Inside the channel-shaped handle of a locking clamp, a small lever has two jobs: it stops the toggle link just past dead centre, and when a finger lifts its tail it pries the link back. Its 3 mm rivet is the datum (x rearward, y up); the channel is 6.4 mm wide inside, and its floor lies 5.8 mm below the datum there, falls to 12 mm below at x 51 and ends at that point. The link is 5 mm thick, and its lower edge must rest 4.4 mm above the datum near x 3, pressing with 220 N; full clamping should release with less than 100 N at the tail, which may reach x 75. The clamp is made 100,000 times a year.

Leverage comes first. The shoulder meets the link about 3 mm behind the rivet, where the push has an arm of 4.5 mm, and the tail runs to x 64. The 220 N on the stop then needs 220 × 4.5 / 64 = 15 N at the finger, which leaves plenty for friction in the toggle's pivots. The last 13 mm stand out beyond the handle, where a finger can get under them.

I press the lever from 1.5 mm C45 as a channel 6 mm wide, which nests in the handle with 0.2 mm on each side. The link rests on the edges of both cheeks, and hardening to 42 HRC keeps them from denting.

When locked, the tail lies on the handle's floor, so the stop's load goes straight into the handle. In front of the rivet a short nose meets the same floor and ends the lift. The back has 2.9 mm corners to sit in the handle's round ones.

The model, in FreeCAD:

```python
"""Release lever. The datum, its rivet, stands at FULCRUM and not at the origin; x runs rearward and y up."""

import math

import FreeCAD as App
import Part
from FreeCAD import Vector

FULCRUM = (29, -15.4)
SHEET = 2
JAW_T = 6
GAP = JAW_T + 0.4
WIDTH = GAP + 2 * SHEET
SMALL_RIVET = (3, 2.4, 5, 1.3, SHEET)
RUN_PLAY = 0.2
SMALL_HOLE = SMALL_RIVET[0] + RUN_PLAY
LEVER_TIP = 93.4
LEVER_W, LEVER_T, LEVER_R = GAP - 0.4, 1.5, 2.9
LEVER_BACK = [(15, -19.8, 3.5), (47.4, -19.8, 100), (105, -33.6, 3.5)]
LEVER_SIDE = [(26.5, -22, 0), (25.4, -18.2, 1), (22.6, -18, 0.8), (25.8, -13.3, 3), (34, -10.35, 30),
              (37.8, -9.15, 1), (51, -13.6, 60), (89.5, -25.5, 8), (93.5, -29.8, 1), (92, -32, 0), (40, -32, 0)]


def outline(corners, z):
    """The closed outline through the corners at height z, each rounded to its radius."""
    points = [Vector(x, y, z) for x, y, _ in corners]
    edges = []
    first = last = None
    for i, (_, _, radius) in enumerate(corners):
        corner = points[i]
        back = (points[i - 1] - corner).normalize()
        ahead = (points[(i + 1) % len(points)] - corner).normalize()
        half = back.getAngle(ahead) / 2
        start = corner + back * (radius / math.tan(half))
        end = corner + ahead * (radius / math.tan(half))
        if i:
            edges.append(Part.LineSegment(last, start).toShape())
        else:
            first = start
        if radius:
            middle = corner + (back + ahead).normalize() * (radius / math.sin(half) - radius)
            edges.append(Part.Arc(start, middle, end).toShape())
        last = end
    edges.append(Part.LineSegment(last, first).toShape())
    return Part.Wire(edges)


def channel_form(back, width, radius, inset):
    """The body of a channel with a curved back, so much inside its outer face."""
    corners = [*back, (back[-1][0], 5, radius + 1), (back[0][0], 5, radius + 1)]
    profile = outline(corners, inset - width / 2)
    if inset:
        profile = profile.makeOffset2D(-inset)
    body = Part.Face(profile).extrude(Vector(0, 0, width - 2 * inset))
    rims = [e for e in body.Edges if abs(e.Vertexes[0].Z - e.Vertexes[-1].Z) < 0.01]
    return body.makeFillet(radius - inset, rims)


def round_tip(x, width):
    """What is left of a channel when its tip at x is trimmed round."""
    r = (width + 0.4) / 2
    low, high = Vector(x - r, 0, -r), Vector(x - r, 0, r)
    sides = Part.makePolygon([high, Vector(0, 0, r), Vector(0, 0, -r), low])
    tip = Part.Arc(low, Vector(x, 0, 0), high).toShape()
    return Part.Face(Part.Wire(sides.Edges + [tip])).extrude(Vector(0, -x, 0))


lever = channel_form(LEVER_BACK, LEVER_W, LEVER_R, 0)
lever = lever.cut(channel_form(LEVER_BACK, LEVER_W, LEVER_R, LEVER_T))
lever = lever.common(Part.Face(outline(LEVER_SIDE, -WIDTH)).extrude(Vector(0, 0, 2 * WIDTH)))
lever = lever.common(round_tip(LEVER_TIP, LEVER_W))
lever = lever.cut(Part.makeCylinder(SMALL_HOLE / 2, 3 * WIDTH, Vector(*FULCRUM, -1.5 * WIDTH)))

result = lever.removeSplitter()
Part.show(result)
```
